Five joints of a robot arm each need a closed rear end over their brake and electronics, so ten pieces are needed a year. It sits on a flat face of 74 mm diameter, with four holes for M2.5 screws on a 67.5 mm circle. From that face, the brake is 48 mm in diameter and 14 mm high. Behind it is a round board of 59 mm diameter, whose rear is at 25.6 mm and needs another 10 mm for plugs and wires. The motor's sensor lead, 1 mm thick, must pass the board's edge between the screws. The rear carries two M8 × 1 sockets and one M12 × 1, on a 17 mm radius at −45°, 0° and 58°. On one joint the part passes through a 75.5 mm hole. Cables may tug at the sockets.

The 75.5 mm hole rules out a flange outside the 74 mm face, so the screws must run inside the wall. I turn a cup from 6061, 74 mm outside and 61 mm inside. Its 6.5 mm wall takes four 2.9 mm holes over the full 39 mm length, with 1.8 mm of metal around each.

That bore leaves only 1 mm beside the board, so the sensor lead would have no play. Four arc pockets, milled between the screws, thin the wall to 2 mm and open a gap of 5.5 mm.

The cup is 36 mm deep inside, which gives 10.4 mm behind the board. Its 3 mm floor has the sockets' threads cut straight into it, three turns each, so a tug on a cable goes into metal.

The model, in build123d:

```python
"""Joint cap 74. A cup over brake and board; between its four screws the wall is milled thin, which gives the leads their way round the board.
The flat face that it sits on is at z = -47, and its rear looks toward -z, at z = -86."""

import math
from collections import namedtuple
from build123d import *

DOWN = (0, 0, -1)
Thread = namedtuple("Thread", "pitch clear head key sink_d")
METRIC = {
    2.5: Thread(0.45, 2.9, 4.5, 2, 5.2),
    3: Thread(0.5, 3.4, 5.5, 2.5, 6.2),
    4: Thread(0.7, 4.5, 7, 3, 7.8),
    5: Thread(0.8, 5.5, 8.5, 4, 9.5),
    6: Thread(1, 6.6, 10, 5, 11),
    8: Thread(1.25, 9, 13, 6, 14),
}
LEAD = 0.5  # chamfer round the cup's rear edge
Motor = namedtuple("Motor", "d bore shaft_d body_d collar_d brake_d lead_r torque brake_torque stator_grams rotor_grams brake_grams")
MOTOR_60 = Motor(60, 38, 30, 74, 74, 48, 23.5, 0.6, 0.7, 250, 60, 140)
PLATE_Z = -47
CAP_FLOOR_Z = -83
CAP_Z = -86
CAP_WALL, CAP_FLANGE_T, SCALLOP_D, SCALLOP_ARC = 2, 4, 11, 62
SOCKET_R = 17
BUS_ANGLES = (-45, 0)
POWER_ANGLE = 58
BUS_D = 8
POWER_D = 12


def pattern(out, level, spots=((0, 0),)):
    """Seats on a face square to an axis, at that level; spots hold the other two of x, y, z."""
    axis = [abs(v) for v in out].index(1)
    return [Plane((*spot[:axis], level, *spot[axis:]), z_dir=out).location for spot in spots]


def polar(radius, angle):
    return radius * math.cos(math.radians(angle)), radius * math.sin(math.radians(angle))


def ring(pcd, count, start=0):
    return [polar(pcd / 2, start + 360 * k / count) for k in range(count)]


def at_z(z):
    return Plane.XY.offset(z)


def register_d(motor):
    return max(motor.d, 60)


def cap_seats(motor):
    """On the cap's flange where it has one, else on its back."""
    return pattern(DOWN, PLATE_Z - CAP_FLANGE_T if motor.collar_d > motor.body_d else CAP_Z, ring(motor.collar_d - 6.5, 4, 45))


BUS_SEATS = pattern(DOWN, CAP_Z, [polar(SOCKET_R, angle) for angle in BUS_ANGLES])
POWER_SEAT = pattern(DOWN, CAP_Z, [polar(SOCKET_R, POWER_ANGLE)])


def turned(profile, seats=(Pos(),), mode=Mode.ADD):
    """A revolve of (diameter, z) points about each seat's z."""
    with BuildSketch(Plane.XZ) as section:
        with BuildLine():
            Polyline([(d / 2, z) for d, z in profile], close=True)
        make_face()
    solid = revolve(section.sketch, Axis.Z, mode=Mode.PRIVATE)
    with Locations(*seats):
        add(solid, mode=mode)


def hole(seats, d, depth, lead=0):
    mouth = [(d + 2 * lead, 0), (d, -lead)] if lead else [(d, 0)]
    turned([(0, 0), *mouth, (d, -depth), (0, -depth)], seats, Mode.SUBTRACT)


def clear(seats, m, depth):
    hole(seats, METRIC[m].clear, depth)


def socket_holes():
    """Tapped M8 x 1 and M12 x 1."""
    hole(BUS_SEATS, BUS_D, CAP_FLOOR_Z - CAP_Z)
    hole(POWER_SEAT, POWER_D, CAP_FLOOR_Z - CAP_Z)


motor = MOTOR_60
room = register_d(motor) + 1
with BuildPart() as cap:
    turned([(0, CAP_Z), (motor.body_d - 2 * LEAD, CAP_Z), (motor.body_d, CAP_Z + LEAD), (motor.body_d, PLATE_Z), (room, PLATE_Z), (room, CAP_FLOOR_Z), (0, CAP_FLOOR_Z)])
    with BuildSketch(at_z(PLATE_Z)):
        with BuildLine(mode=Mode.PRIVATE) as way:
            CenterArc((0, 0), (motor.body_d - SCALLOP_D) / 2 - CAP_WALL, -SCALLOP_ARC / 2, SCALLOP_ARC)
        with PolarLocations(0, 4):
            SlotArc(way.edge(), SCALLOP_D)
    extrude(amount=CAP_FLOOR_Z - PLATE_Z, mode=Mode.SUBTRACT)
    clear(cap_seats(motor), 2.5, PLATE_Z - CAP_Z)
    socket_holes()

result = cap.part
```
